- Side branch that joins an ion pump's neck to its high-voltage port. Vacuum inside, air outside.
- Distances run from the neck's upright axis, along the branch's level axis.
- Neck: tube of 40 mm with a 38 mm bore, and a round 18.1 mm hole in its side. Nothing may stand into the bore.
- Port flange: a 19.1 mm socket whose floor lies at 40.5 mm, with a 16 mm bore beyond. The branch must hold this distance while it is joined.
- A 6 mm pin at 7 kV runs along the branch's axis and needs at least 4 mm to earthed metal.
- Both joints must be vacuum tight, with no crevice open to the vacuum.
- Worst load: a 20 N sideways pull at 126 mm, passed on by the port flange.
- Baked at 250 °C.
- 400 a year, from a shop that works in tube and small turned parts.

This is a short earthed tube that has to set a distance and weld cleanly at both ends. It is turned from 19 mm 304L tube with a 16 mm bore, which leaves 5 mm round the live pin.

At the neck the outside is turned down to an 18 mm spigot. The shoulder this leaves, 20 mm from the neck's axis, stops against the top and bottom of the neck's side hole and so fixes the reach.

The spigot's end is coped to the neck's 38 mm bore. It lies flush, so the seam can be welded from inside and no crevice faces the vacuum. Its wall is 1 mm, the same as the neck's, so both edges melt alike.

The other end is square and seats on the floor of the flange's socket.

The spigot is the weakest section. The pull acts 106 mm beyond the shoulder: 20 x 106 / 215 mm³ = 10 MPa, which is low for 304L.

CAD program (FreeCAD, mm):

```python
"""Stub. Measured from the neck's axis, with the branch along Z and the neck's upright axis along Y; its shoulder stops on the neck, and its spigot is coped flush with the bore."""

import FreeCAD as App
import Part
from FreeCAD import Vector

CF16_T = 7.5
NECK_D = 40
NECK_BORE = 38
STUB_D = 19
STUB_BORE = 16
STUB_SPIGOT = 18
PORT_REACH = 44.5  # neck axis to the port's face
CF16_SOCKET = 3.5
STUB_END = PORT_REACH - CF16_T + CF16_SOCKET

spigot = Part.makeCylinder(STUB_SPIGOT / 2, NECK_D / 2)
stub = Part.makeCylinder(STUB_D / 2, STUB_END - NECK_D / 2, Vector(0, 0, NECK_D / 2))
bore = Part.makeCylinder(STUB_BORE / 2, STUB_END)
neck_bore = Part.makeCylinder(NECK_BORE / 2, NECK_D, Vector(0, -NECK_D / 2, 0), Vector(0, 1, 0))

result = spigot.fuse(stub).removeSplitter().cut(bore).cut(neck_bore)
Part.show(result)
```
